- Closes the open top of a hollow silicone finger and lets its air in: −70 to +100 kPa, 120 kPa at most.
- Datum: housing's underside and the plane of its open side; x inwards, z up.
- Finger's heel: top at z = 11 mm, with a mouth 19 mm (along x) × 17 mm, corners of 3 mm, 7 mm deep. The wall round it is 2.5 mm thick and backed by metal.
- Housing pocket: 22 mm wide, 24 mm deep, up to z = 22 mm, with 3.5 mm corners. A flat bracket closes it at x = 0.
- Housing's rear wall: 2.5 mm thick, with a 9 mm hole at z = 16 mm.
- Air fitting: M5, 4 mm stud, 9 mm bonded seal, tightened to 1 N m. The housing must not be part of the air path.
- Three per gripper, 1,800 a year.

The rubber itself can be the seal if something hard squeezes it evenly. I mill the plug from 6061-T6, which also takes the M5 thread.

- The nose reaches 6 mm into the mouth. Its lowest 3 mm is a bead 0.5 mm larger all round, so it presses the 2.5 mm wall by 20% against the metal outside. Above the bead the nose is 0.3 mm smaller all round than the mouth, which gives the displaced rubber somewhere to go. A 0.8 mm chamfer starts it.
- The head fills the pocket with 0.25 mm of play. At 120 kPa the air lifts it with 0.12 × 20 × 18 = 43 N. The spigot meets the top of its hole after 0.1 mm, then the head's edge beside the bracket meets the pocket's roof, and each takes about half. The same block shape resists the fitting's torque.
- An 8.8 mm spigot passes through the wall and ends 0.2 mm outside it, so the seal bears on the plug alone.
- A 10 mm bore from below meets the port and leads the air down.

The part in build123d (millimetres):

```python
"""Heel plug."""

from build123d import *

M5 = 5
M5_CORE = 4.2
LEAD_IN = 0.3
COVER_D = 26.5
PORT_Z = 16
POCKET_W = 22
POCKET_D = 24
POCKET_H = 20
FLOOR_T = 2
BOSS_HOLE_D = 9
PLUG_PLAY, SPIGOT_PLAY, PLUG_R = 0.25, 0.1, 4
NOSE_L, NOSE_RELIEF, BEAD_L, BEAD, BEAD_LEAD = 6, 0.3, 3, 0.5, 0.8
PLUG_BORE_D, PLUG_BORE_TOP = 10, 19.5
SPIGOT_PROUD = 0.2  # the port's seal bears on the plug alone
HEEL_WALL = 2.5
HEEL_TOP = 11
MOUTH_R = 3
PORT_THREAD = 4.3
PLUG_W, PLUG_TOP, SPIGOT_D = POCKET_W - 2 * PLUG_PLAY, FLOOR_T + POCKET_H - PLUG_PLAY, BOSS_HOLE_D - 2 * SPIGOT_PLAY
MOUTH_D, MOUTH_W = POCKET_D - 2 * HEEL_WALL, POCKET_W - 2 * HEEL_WALL
SPIGOT_END = COVER_D + SPIGOT_PROUD
LOW = (Align.CENTER, Align.CENTER, Align.MIN)
HIGH = (Align.CENTER, Align.CENTER, Align.MAX)
PLUG_SECTION = [(-PLUG_W / 2, HEEL_TOP, 0), (PLUG_W / 2, HEEL_TOP, 0), (PLUG_W / 2, PLUG_TOP, PLUG_R), (-PLUG_W / 2, PLUG_TOP, PLUG_R)]


def rounded_outline(corners, plane=Plane.XY):
    """A face through corners (x, y, radius)."""
    face = Face(Wire.make_polygon([(x, y, 0) for x, y, _ in corners]))
    if face.normal_at().Z < 0:
        face = -face
    for x, y, r in corners:
        if r:
            face = face.fillet_2d(r, [face.vertices().sort_by_distance((x, y, 0))[0]])
    return plane * face


with BuildPart() as plug:
    extrude(rounded_outline(PLUG_SECTION, Plane.YZ.offset(PLUG_PLAY)), POCKET_D - PLUG_PLAY)
    # Nose, with a bead that squeezes the heel's wall against cover and bracket, and room behind it for the rubber
    for z, long, swell in ((HEEL_TOP, NOSE_L, -NOSE_RELIEF), (HEEL_TOP - NOSE_L + BEAD_L, BEAD_L, BEAD)):
        with BuildSketch(Plane.XY.offset(z)):
            with Locations((POCKET_D / 2, 0)):
                RectangleRounded(MOUTH_D + 2 * swell, MOUTH_W + 2 * swell, MOUTH_R)
        extrude(amount=-long)
    chamfer(plug.faces().sort_by(Axis.Z)[0].edges(), BEAD_LEAD)
    # Spigot through the cover's wall, with the M5 port
    with Locations(Plane.YZ.offset(SPIGOT_END)), Locations((0, PORT_Z)):
        Cylinder(SPIGOT_D / 2, SPIGOT_END - POCKET_D, align=HIGH)
        chamfer(plug.faces().sort_by(Axis.X)[-1].edges(), LEAD_IN)
        Cylinder(M5 / 2, PORT_THREAD, align=HIGH, mode=Mode.SUBTRACT)
        Cylinder(M5_CORE / 2, SPIGOT_END - POCKET_D / 2, align=HIGH, mode=Mode.SUBTRACT)
    with Locations((POCKET_D / 2, 0, 0)):
        Cylinder(PLUG_BORE_D / 2, PLUG_BORE_TOP, align=LOW, mode=Mode.SUBTRACT)

result = plug.part
```
